- Fills the gap between a robot's rear panel and its top plate, and holds the screws that join them.
- The gap is 16 high. At both ends it meets translucent light bars, whose end faces are 256 apart; their outer faces lie 2.5 inside the panel's.
- Top plate: 2 thick, two 4.5 holes, 80 each side of the middle and 12 in from the panel's outer face.
- Panel: a flange 24 deep lies under the rail, with 5 mm holes in line with those above.
- The tips of the same M4 x 25 screws must hold the panel's top sideways only. Two screws under the panel's foot carry it; with them out, it drops away for service while the top plate stays fixed.
- Visible, white, hardly loaded. 300 a year.

The panel has to come off while the top plate stays, so the screws must hold in the rail itself. I tap it M4 right through. Each screw passes the 2 mm plate and 16 mm of rail, and its last 7 mm stand out below as a peg for the panel's 5 mm hole.

White ABS bar needs no paint and takes a thread that is hardly loaded. At 300 a year a mould would cost more than sawing, so the rail stays a plain block: 255.4 x 20 x 16 mm, with two holes.

The length leaves 0.3 mm to the light bar at each end. The height fills the gap, so no slit shows and the plate's edge is backed by the panel. The screws clamp only the plate to the rail, so tightening them doesn't bend the plate. The holes lie 9.5 mm from the outer face, which puts that face 2.5 mm inside the panel and in line with the lights. With 20 mm of depth they are nearly central, and the rail stays within the depth of the 24 mm flange.

The part in build123d (millimetres):

```python
"""Rear rail. y = 0 is its outer face, 2.5 inside the panel's; +y points into the robot, and z = 0 lies on the panel's flange."""

from build123d import *

SEAM = 0.3
BELT = 260
TOP = 280
COVER_T = 2
COVER_BOLT = 12
RAIL_Z = BELT + 2 * COVER_T
LIGHT_INSET = 2.5
LIGHT_X = 128
RAIL_W = 20
REAR_BOLT_X = 80
length = 2 * LIGHT_X
bolts = (-REAR_BOLT_X, REAR_BOLT_X)
d = 4

with BuildPart() as bar:
    Box(length - 2 * SEAM, RAIL_W, TOP - RAIL_Z, align=(Align.CENTER, Align.MIN, Align.MIN))
    with Locations(*[(x, COVER_BOLT - LIGHT_INSET) for x in bolts]):
        Hole(d / 2)

result = bar.part
```
